- Lever under a vehicle's floor that turns a driver's foot force into push on a brake cylinder.
- Datum: pivot axis, y rearward, z up.
- Pivot: 10 mm pin between two lugs, 13 apart.
- Floor: z 35 to 40, with a slot 16 wide from y −189 to −138. The lever reaches the foot through it.
- Foot pad: 5 mm plate centred at y −165, flat on the floor when fully pressed, held by two M6 screws from above, 20 apart.
- Push rod: level, 34 below the pivot, its face at y 7 at rest. It must move 13 rearward.
- The rod's spring returns the lever, which needs a stop at rest.
- Force: 400 N at the pad must give at least 1,800 N at the rod. A panicked driver stamps with 1,000 N.
- 100 a year. Dirt and spray from below.

1,800 N from 400 N needs a ratio of 4.5. With the pad 165 mm from the pivot, a 35 mm crank gives 4.7. It swings 11° to each side of straight down, so 22° moves the rod 13.4 mm almost level.

Everything lies in one plane, so the lever is a flat piece of 12 mm S355, laser cut. That leaves 0.5 mm to each lug and 2 mm to each side of the slot. It is also thick enough for M6 threads in its upper edge, with 3 mm of steel beside them.

The arm runs under the floor and turns up through the slot. Its upper edge behind the upright is angled so that it meets the floor's underside flat when released. That is the rest stop, at no extra part.

The crank's tip is round, 14 mm in radius, and slides on the rod's face. The 20 mm neck above it is the weakest place: a 1,000 N stamp puts 4,800 N on the tip, 16 mm below the arm's edge, which gives about 100 MPa. The pivot hole is drilled to 10.3 mm. Powder coated.

The part in build123d (millimetres):

```python
"""Brake pedal, drawn fully pressed: at rest it is turned back by PEDAL_TRAVEL about the pivot."""

import math
from build123d import *

SIDES = (1, -1)
ON_BASE = (Align.CENTER, Align.CENTER, Align.MIN)
PLATE = 5
THICK = 12
POST_THREAD = 16  # depth of small blind threads
FLOOR_Z = 245
PEDAL_REACH = 165
PEDAL_TRAVEL = 22
PIVOT_Z = 205
PIVOT_HOLE = 10.3
CRANK = 35
CRANK_R = 14
CRANK_NECK = 20
PEDAL_SEAT = 40
PAD_PITCH = 20


def side_view(x):
    return Plane.YZ.offset(x)


def polar(r, angle):
    return r * math.cos(math.radians(angle)), r * math.sin(math.radians(angle))


class Outline(BaseSketchObject):
    """A polygon; a corner (x, y, r) is rounded."""

    def __init__(self, *corners, mode=Mode.ADD):
        points, bends = [Vector(*c[:2]) for c in corners], []
        for corner, before, here, after in zip(corners, points[-1:] + points, points, points[1:] + points):
            u, v, r = (before - here).normalized(), (after - here).normalized(), sum(corner[2:])
            half = math.radians(u.get_angle(v)) / 2
            bends.append((here + u * (r / math.tan(half)), here + (u + v).normalized() * (r / math.sin(half) - r), here + v * (r / math.tan(half))) if r else (here,))
        edges = [Edge.make_three_point_arc(*b) for b in bends if len(b) == 3]
        edges += [Edge.make_line(a[-1], b[0]) for a, b in zip(bends, bends[1:] + bends) if (a[-1] - b[0]).length > 1e-6]
        super().__init__(Face(Wire.combine(edges)[0]), mode=mode)


def boss(d, z0, z1, points=((0, 0),), mode=Mode.ADD):
    with Locations(*((x, y, z0) for x, y in points)):
        Cylinder(d / 2, z1 - z0, align=ON_BASE, mode=mode)


def bore(d, z0, z1, points=((0, 0),)):
    boss(d, z0, z1, points, Mode.SUBTRACT)


def pressed(y, z):
    """Where a point of the released brake pedal lies when it is pressed, from its pivot."""
    return tuple(Vector(y, z).rotate(Axis.Z, PEDAL_TRAVEL))[:2]


CRANK_SWING, CRANK_DROP = polar(CRANK, 90 - PEDAL_TRAVEL / 2)
PAD_HOLES = [(0, s * PAD_PITCH / 2 - PEDAL_REACH) for s in SIDES]
here = Location()

top, toe, heel = FLOOR_Z - PIVOT_Z, -PEDAL_REACH - PEDAL_SEAT / 2, -PEDAL_REACH + PEDAL_SEAT / 2
with BuildPart() as pedal:
    with BuildSketch(side_view(0)):
        Outline((toe, top), (toe + 5, -52, 20), (0, -CRANK_R - 4), (0, CRANK_R), pressed(heel + 35, top - PLATE), (*pressed(heel - 1, top - PLATE), 4), (heel, top))
        with Locations((CRANK_SWING / 2, -CRANK_DROP / 2)):
            Rectangle(CRANK, CRANK_NECK, rotation=90 + PEDAL_TRAVEL / 2)
        with Locations((0, 0), (CRANK_SWING, -CRANK_DROP)):
            Circle(CRANK_R)
        Circle(PIVOT_HOLE / 2, mode=Mode.SUBTRACT)
    extrude(amount=THICK / 2, both=True)
    bore(6, top - POST_THREAD, top, PAD_HOLES)

result = pedal.part
```
